Design the positive terminal of a 51.8 V drone. It gathers the current of two battery leads and hands it to eight fuses: 450 A for minutes, 1080 A for seconds. 100 a year.

Datum: the top of the 25 mm insulator it stands on, which has a central M6 stud 8 mm long.

- Eight fuses lie radially at 22.5 degrees and every 45 on. Their tabs are 11 wide and 1 thick, with an M5 hole at radius 22. Their far ends rest 6 above the datum. Fuse bodies start at radius 29, hang 2.5 below the tabs' underside and rise 5.5 above it, screw heads 4.75.
- The fuse screws reach 6 mm below the tabs.
- Two battery lugs, 14 wide for M6, leave along +x and -x, over the fuses.
- Two small feed tabs, 10 wide for M5, leave along +y and -y.
- The lid is 33 above the datum.

It sits in a sealed box, with vibration.

Copper keeps the block cool, and tin keeps its contact faces from oxidising. It is one turned piece with two levels.

The lower level is a disc of 56 mm, 6 thick. That puts the fuses level with their far ends and gives their screws full thread. At radius 22, with the eight holes taken off, about 590 mm2 of copper carry the current: 0.8 A/mm2 in hover, 1.8 at peak.

The battery lugs would foul the inner fuse screws if they lay on the same face. So a boss rises 7 mm above the disc, and the lugs clear the fuse bodies by 1.5 mm. The boss is 31 mm across, which leaves 1 mm to the fuse tabs.

On the boss, M6 threads at x = ±8.5 take the lugs and M5 threads at y = ±9.5 the feeds. The central M6 takes the insulator's stud. All threads go right through, so they are easily tapped and cleaned.

The model, in CadQuery:

```python
"""Plus block."""

import cadquery as cq

ARMS = 8
FIRST_ARM = 22.5
LEAD_IN = 0.5

PLUS_D, PLUS_T, PLUS_BOSS_D, PLUS_H, PLUS_LUG_R, PLUS_FEED_R = 56, 6, 31, 13, 8.5, 9.5
FUSE_R = 22
PLUS_M6 = [(0, 0), (PLUS_LUG_R, 0), (-PLUS_LUG_R, 0)]
PLUS_FEEDS = [(0, PLUS_FEED_R), (0, -PLUS_FEED_R)]

block = (
    cq.Workplane("XY")
    .circle(PLUS_D / 2)
    .extrude(PLUS_T)
    .faces("|Z")
    .edges()
    .chamfer(LEAD_IN)
    .faces(">Z")
    .workplane()
    .circle(PLUS_BOSS_D / 2)
    .extrude(PLUS_H - PLUS_T)
    .faces(">Z")
    .edges()
    .chamfer(LEAD_IN)
)

block = block.faces(">Z").workplane().pushPoints(PLUS_M6).hole(6)  # M6
block = block.faces(">Z").workplane().polarArray(FUSE_R, FIRST_ARM, 360, ARMS).hole(5)  # M5
block = block.faces(">Z").workplane().pushPoints(PLUS_FEEDS).hole(5)  # M5

result = block
```
